On each side of a robot's forearm, one cover closes the wrist's drive and wiring. The same part must fit left and right: 3,000 a year.

X is from the elbow along the forearm, heights are from the milled flat on the casting. The flat starts at a step at X = 266 and ends round near 470. The cover should carry on the forearm's smooth skin, which at the step is about 110 mm across on the flat and 25 mm high.

- M3 threads, 6.5 mm deep: (463, 0), (430, ±41), (344, ±49), (276, ±48).
- A gasket 2 mm thick and 5 wide runs just inside the rim and round each screw; squeeze it to 1.6.
- Under one cover, two belt pulleys 40 mm across, at X = 306 and 420, reach 23 mm high. Under the other lie cables.

Steam, splashes, washing, knocks from baskets. It comes off for service.

A curved shell at 3,000 a year pays for a mould. PC-ABS takes knocks, and coloured right through it needs no paint. The shell is 2.5 mm thick with 1.5° of draft and rises to 28 mm, which leaves at least 1 mm over the pulleys. It starts 0.5 mm from the forearm's step.

Plastic under a tight screw creeps, and the gasket then goes slack. Each screw therefore clamps a headed steel limiter that stands on the casting; its hole is 4.92 mm for a 5 mm body. The heads lie in 8.4 mm pockets, whose bosses are tied to the side wall.

Round the rim a 1 mm lip also stands on the casting. Inside it a rebate 1.6 mm deep sets the gasket's squeeze. The end wall meets the crown in a 1.5 mm inside radius, to avoid a sharp notch. A small flat on the rim gives the gate a place to be trimmed.

The model, in CadQuery:

```python
"""Wrist cover."""

import math
import cadquery as cq

FOREARM = 420
END_STOCK = 3.8
DRAFT = 1.5
COVER_WALL = 2.5
COVER_SEAT = 4
COVER_POCKET = 8.4
COVER_HOLE = 4.92
GATE_PAD = (8, 0.2, 2)  # width, stand-off and height of the flat on a cover's rim where its gate is cut, clear of the seat
COVER_FILLET = 1.5  # inside, where the wrist cover's end wall meets its crown
COVER_LIP = 1  # a cover stands on its lip and its limiters, so its gasket's squeeze is set
GASKET_GAP = 1.6
SEAM_X = 182
FORE_R = 61
FORE_X = SEAM_X + 1.5
FORE_SIDE = 50
COVER_X = 266
FORE_ROWS = [(FORE_X - END_STOCK, -FORE_R, FORE_R, -FORE_R, FORE_R, 2), (220, -62, 62, -65, 65, 2.5), (265, -62, 62, -75, 75, 3.3), (320, -62, 62, -78, 78, 3.5),
             (375, -59, 59, -78, 78, 3.5), (474, -55, 55, -78, 78, 3.5)]
FORE_END = 54
WRIST_SCREWS = [(463, 0)] + [(x, y * side) for x, y in ((430, 41), (344, 49), (276, 48)) for side in (1, -1)]


def section(x, y0, y1, z0, z1, n, slope):
    """The outline across X at x. n: 2 an ellipse, 6 nearly square. Both halves lean in from z = 0 by slope, the draft."""
    y, half, edges = (y0 + y1) / 2, (y1 - y0) / 2, []
    turns = [k * math.pi / 400 for k in range(401)]
    rise = [abs(math.sin(t)) ** (2 / n) if 0 < k < 400 else 0 for k, t in enumerate(turns)]
    for high in (z1, z0):
        lean = min(slope * abs(high), 0.6 * half)
        fine = [cq.Vector(x, y + (half - lean * r) * math.copysign(abs(math.cos(t)) ** (2 / n), math.cos(t)), high * r) for t, r in zip(turns, rise)]
        run = [0]
        for a, b in zip(fine, fine[1:]):
            run.append(run[-1] + (b - a).Length)
        points = [fine[0]]
        for k in range(1, 16):
            s = run[-1] * k / 16
            i = sum(r <= s for r in run) - 1
            points.append(fine[i] + (fine[i + 1] - fine[i]) * ((s - run[i]) / (run[i + 1] - run[i])))
        points.append(fine[-1])
        ways = [cq.Vector(0, -lean, way * high).normalized() * (run[-1] / 16) for way in (1, -1)]
        edges.append(cq.Edge.makeSpline(points, tangents=ways, parameters=list(range(17)), scale=False))
    return cq.Wire.assembleEdges(edges)


def rounded(row, depth):
    """Rows that close an end over depth: a "pillow" that also rounds off along Z."""
    x, y0, y1, z0, z1, n = row
    y, out = (y0 + y1) / 2, []
    for f in (0.08, 0.14, 0.2, 0.3, 0.4, 0.5, 0.6, 0.7, 0.8, 0.87, 0.93, 0.97, 0.99, 1):
        t = math.sqrt(1 - f * f)
        fz = (1 - t ** n) ** (1 / n)
        out.append((x + depth * (1 - t), y + (y0 - y) * f, y + (y1 - y) * f, z0 * fz, z1 * fz, n))
    return out


def even(rows):
    """Rows at even steps, on curves that pass through the given ones and never overshoot them."""
    steps = [math.hypot(b[0] - a[0], max(abs(v - u) for u, v in zip(a[1:5], b[1:5]))) for a, b in zip(rows, rows[1:])]
    rates = [[(v - u) / h for u, v in zip(a, b)] for a, b, h in zip(rows, rows[1:], steps)]
    slopes = [rates[0], *([2 * p * q / (p + q) if p * q > 0 else 0 for p, q in zip(a, b)] for a, b in zip(rates, rates[1:])), rates[-1]]
    out, count = [], min(max(round(sum(steps) / 13), 12), 56)
    for i in range(count):
        s, k = i * sum(steps) / (count - 1), 0
        while k < len(steps) - 1 and s > steps[k]:
            s, k = s - steps[k], k + 1
        t, h = s / steps[k], steps[k]
        out.append(tuple((1 + 2 * t) * (1 - t) ** 2 * a + t * (1 - t) ** 2 * h * p + t * t * (3 - 2 * t) * b + t * t * (t - 1) * h * q
                         for a, b, p, q in zip(rows[k], rows[k + 1], slopes[k], slopes[k + 1])))
    return out


def slope(rows, k, i):
    a, b = rows[max(k - 1, 0)], rows[min(k + 1, len(rows) - 1)]
    return (b[i] - a[i]) / (b[0] - a[0])


def flowing(rows, end, wall=0):
    """A smooth solid along X through rows (x, y0, y1, z0, z1, n), closed over the depth end. With wall: the room inside."""
    rows = [(r[0], *(r[i] + wall * math.hypot(1, slope(rows, k, i)) * (1 if i % 2 else -1) for i in range(1, 5)), r[5]) for k, r in enumerate(rows)]
    *rest, last = rows
    rows = even(rest + rounded((last[0] - wall, *last[1:]), wall - end)[::-1])
    steep = [min(math.hypot(1, max(abs(slope(rows, k, 1)), abs(slope(rows, k, 2)))), 4) for k in range(len(rows))]
    return cq.Solid.makeLoft([section(*r, math.tan(math.radians(DRAFT)) * s) for r, s in zip(rows, steep)])


def lean(height):
    return height * math.tan(math.radians(DRAFT))


def keep(x, z):
    """The space of the wrist cover, from its leaning end wall on and above z."""
    corners = [(x, -80, z), (500, -80, z), (500, -80, 40), (x + lean(40), -80, 40)]
    face = cq.Face.makeFromWires(cq.Wire.makePolygon([cq.Vector(*p) for p in corners], close=True))
    return cq.Solid.extrudeLinear(face, cq.Vector(0, 160, 0))


def cover_form(wall, z):
    """The forearm's form, wall inside its surface, as far as the wrist cover takes it."""
    form = flowing(FORE_ROWS, FORE_END, wall).moved(cq.Location((0, 0, -FORE_SIDE)))
    return cq.Workplane(obj=form).intersect(keep(COVER_X + 0.5 + wall, z))


def cover_room():
    """The room less a boss at each screw, each tied to the wall, and the gasket's rebate."""
    room = cover_form(COVER_WALL, -1).faces("<X").edges("not %LINE").fillet(COVER_FILLET)
    outline = cq.Sketch().rect(20, COVER_POCKET + 3.6).vertices().fillet(5.9)
    boss = cq.Workplane("XY").placeSketch(outline).extrude(30, taper=-0.7).translate((4, 0, -2))
    for x, y in WRIST_SCREWS:
        outward = math.degrees(math.atan2(y, max(x - FOREARM, 0)))
        room = room.cut(boss.rotate((0, 0, 0), (0, 0, 1), outward).translate((x, y, 0)))
    below = cq.Workplane("XY", origin=(0, 0, -2)).box(1400, 1400, GASKET_GAP + 2, centered=(True, True, False))
    return room.union(cover_form(COVER_LIP, -1).intersect(below))


def with_gate_pad(outside):
    rim = outside.faces("<Z").val().outerWire()
    top = max(rim.positions([k / 200 for k in range(200)]), key=lambda p: p.y)
    width, proud, height = GATE_PAD
    pad = cq.Workplane("XY", origin=(top.x - width / 2, top.y - COVER_LIP, 0)).box(width, COVER_LIP + proud, height, centered=False)
    return outside.union(pad)


def make_wrist_cover():
    cover = with_gate_pad(cover_form(0, 0)).cut(cover_room())
    r, hole = COVER_POCKET / 2, COVER_HOLE / 2
    pocket = (
        cq.Workplane("XZ")
        .polyline([(0, GASKET_GAP), (hole, GASKET_GAP), (hole, COVER_SEAT), (r, COVER_SEAT), (r + 0.4, 30), (0, 30)])
        .close()
        .revolve(360, (0, 0, 0), (0, 1, 0))
    )
    for x, y in WRIST_SCREWS:
        cover = cover.cut(pocket.translate((x, y, 0)))
    return cover


result = make_wrist_cover()
```
